Inside the hollow foot of a robot's base lies a flat spiral of greased, braided cable, about 5 kg, which slides on its floor whenever the robot turns. This part is that floor. The base's foot stands on a plate at height 0. Four M6 threads face down at height 26, at a radius of 310 mm and at 60 and 135 degrees to either side of the front, each in a round recess 48 mm across. Between them the base's inner wall is 590 mm across. A strip rim, 570 mm inside and 2 mm thick, is to be welded upright on the floor, open at one place where the cable enters. One is needed for each of 60 robots a year, and it comes off for cable changes.

Cable rubs here for years, so the surface must not rust, flake or cut. Stainless 304 needs no paint. Cut by laser from 2 mm sheet, it is laid with the burr-free side toward the cable.

The round floor is 578 mm across: the rim's 570, its 2 mm wall and a 2 mm land for the weld on each side. That leaves 6 mm to the base's wall. The rim stiffens the thin sheet, which carries only the cable's 5 kg.

Four ears, 47 mm across, reach into the 48 mm recesses and bear on the faces at 26, with 6.6 mm holes for the screws. They join the disc in 2 mm inside radii, so that no sharp notch starts a crack. As the threads are unevenly spaced, the pan goes in one way only and the rim's opening always meets the cable's entry.

The part in CadQuery (millimetres):

```python
"""Loom pan. Its underside is z = 0, which lies at height 24 in the base; +X is the front."""

import math
import cadquery as cq

CLEAR = {3: 3.4, 4: 4.5, 5: 5.5, 6: 6.6, 8: 9, 10: 11, 12: 13.5, 16: 17.5, 20: 22, 24: 25}
PAN_D = 570
PAN_T = 2
PAN_LAND = 2
PAN_EAR_D, PAN_EAR_PLAY, PAN_CORNER, PAN_EARS = 48, 1, 2, [(310, s * angle) for angle in (60, 135) for s in (1, -1)]


def polar(radius, angle):
    return radius * math.cos(math.radians(angle)), radius * math.sin(math.radians(angle))


PAN_SCREWS = [polar(*ear) for ear in PAN_EARS]


def make_loom_pan():
    """The floor with its ears, which join it in round corners."""
    ears = cq.Workplane("XY").pushPoints(PAN_SCREWS).circle((PAN_EAR_D - PAN_EAR_PLAY) / 2).extrude(PAN_T)
    holes = cq.Workplane("XY").pushPoints(PAN_SCREWS).circle(CLEAR[6] / 2).extrude(PAN_T)
    return (
        cq.Workplane("XY")
        .circle(PAN_D / 2 + PAN_T + PAN_LAND)
        .extrude(PAN_T)
        .union(ears)
        .edges("|Z")
        .fillet(PAN_CORNER)
        .cut(holes)
    )


result = make_loom_pan()
```
